The front of our lathe chuck needs a small blank nameplate that can take the maker's mark. There is a round, flat-bottomed recess for it in the iron face, 19 mm in diameter at its floor and 1 mm deep, with its centre 53.5 mm from the chuck's axis. A 0.8 mm chamfer widens its mouth to 20.6 mm. The plate must not stand above the face, where work and chips would catch it.

The chuck turns at up to 2,200 rpm and is splashed with coolant and oil. Nobody needs to take the plate off again. It should stand out from the bright ground iron round it. Plan for 3,000 a year.

A flat disc is enough. It is laser-cut from 0.8 mm aluminium sheet, 5052-H32, which stands up to coolant, and painted black to show against the ground iron.

At 18 mm diameter it has at least 0.5 mm of room all round in the 19 mm recess, where surplus glue can go. Its thickness leaves 0.2 mm of the recess's depth for the glue film, so the plate stays below the face.

Glue holds it easily. The disc weighs about 0.55 g, so at 2,200 rpm it pulls outward with 0.00055 × 230² × 0.0535 = 1.6 N, spread over 254 mm² of bond. Screws or rivets would only add holes above the gear cavity.

The model, in build123d:

```python
"""Badge."""

from build123d import *

BADGE_D = 18
BADGE_T = 0.8
UP = (Align.CENTER, Align.CENTER, Align.MIN)

with BuildPart() as badge:
    Cylinder(BADGE_D / 2, BADGE_T, align=UP)

result = badge.part
```
